The outer left section of a pool robot's front brush scrubs tile, concrete and liner. It must not scratch a liner, and its drag should stay even as it turns.

Measure along the roller's axis from the brush's inner end. The brush sits on a rigid core 60 mm across with four keys along its length, each 7.8 mm wide and 0.9 high, at 45° to the core's main axes. The next brush ends 1 mm inside the datum. A flange 77 mm across closes the outer end at 69.5 mm. The floor lies 48 mm from the axis, and the thrust of the pump's jet presses the brush onto it.

It turns at 45 rpm, both ways, with up to 0.4 N·m. Dealers replace it when it is worn, so it must come off the core. Chlorinated water, sun and sand; 20,000 a year.

Soft fins scrub without scratching, so the brush is one TPE moulding of about 45 Shore A.

A sleeve, 66 mm across outside, has a bore of 58.6 and is stretched onto the 60 mm core. That grip holds it, four grooves over the keys carry the torque, and it still pulls off without tools. Its 69.5 mm length ends at the flange, and 1 mm stays free beside the next brush.

Twenty fins are moulded to reach 48 mm from the axis. The stretch onto the core moves them out by about 0.6 mm, so they press lightly on the floor, and the jet's thrust folds them further. They taper from 1.6 to 1 mm, so that they bend toward the tip. Each is slanted by 20° and winds 34° round the sleeve over its length. The fins are 18° apart, so the next one lands before the last has left, and the drag stays even. A slit of about 6 mm parts each fin, at four different places in turn, so the gaps do not leave one unswept line. Each end also has a small eyelet between two fins.

The model, in CadQuery:

```python
"""Left brush."""

import math
import cadquery as cq

DRAFT = 1
FRONT = (2, 48)
FIN_R, SLEEVE_R, CORE_R = FRONT[1], 33, 30
FINS = 20
FIN_T = (1.6, 1)
SLIT = 5.5
FIN_TWIST = 34
FIN_SLANT = 20
ROLLER_HALF = 156
END_X, EYELET = 86.5, (8, 4.5, 6)  # where the end brushes begin; their eyelets' outside, inside and distance from the end
KEY_W = 8
KEY_H = 1
SLEEVE_GRIP = 0.7


def lean(height, angle=DRAFT):
    return abs(height) * math.tan(math.radians(angle))


def peg(d, root, tip):
    """A boss or a cored hole along z: d across at its tip, wider toward its root."""
    return cq.Solid.makeCone(
        d / 2 + lean(tip - root), d / 2, abs(tip - root), cq.Vector(0, 0, root), cq.Vector(0, 0, tip - root)
    )


def tooth(root, tip, widths, span):
    """A trapezoid that points along x, from root to tip, extruded to span about its middle."""
    a, b = widths[0] / 2, widths[1] / 2
    return (
        cq.Workplane("XY", origin=(0, 0, -span / 2))
        .polyline([(root, -a), (tip, -b), (tip, b), (root, a)])
        .close()
        .extrude(span)
        .val()
    )


def turn(angle):
    return cq.Location(cq.Vector(0, 0, 0), cq.Vector(0, 0, 1), angle)


def sleeve(length):
    keys = cq.Workplane("XY").polarArray(CORE_R, 45, 360, 4).rect(2 * KEY_H, KEY_W).extrude(length)
    return (
        cq.Workplane("XY")
        .circle(SLEEVE_R)
        .circle(CORE_R - SLEEVE_GRIP)  # it is stretched onto the core
        .extrude(length)
        .cut(keys)
    )


def make_left_brush():
    length = ROLLER_HALF - END_X
    flaps = []
    for k in range(FINS):  # slanted fins sweep the dirt outward as the robot drives forward
        slit = length * (0.32, 0.58, 0.42, 0.62)[k % 4]
        for z0, z1 in ((0, slit - SLIT / 2), (slit + SLIT / 2, length)):
            middle, span = (z0 + z1) / 2, (z1 - z0 - 1) / math.cos(math.radians(FIN_SLANT))
            place = turn(360 * k / FINS - FIN_TWIST * middle / length) * cq.Location(
                cq.Vector(0, 0, middle), cq.Vector(1, 0, 0), FIN_SLANT
            )
            flaps.append(tooth(SLEEVE_R - 2, FIN_R + 0.5, FIN_T, span).moved(place))
    envelope = cq.Workplane("XY", origin=(0, 0, -1)).circle(FIN_R).extrude(length + 2)
    brush = sleeve(length).union(cq.Workplane("XY").newObject(flaps)).intersect(envelope)

    outside, inside, margin = EYELET  # an eyelet between two fins at each end
    for z in (margin, length - margin):
        place = turn(180 / FINS - FIN_TWIST * z / length) * cq.Location(
            cq.Vector(SLEEVE_R, 0, z), cq.Vector(0, 1, 0), 90
        )
        brush = brush.union(cq.Workplane(obj=peg(outside, -1, 0.6).moved(place)))
        brush = brush.cut(cq.Workplane(obj=peg(inside, 1, -1).moved(place)))
    return brush


result = make_left_brush()
```
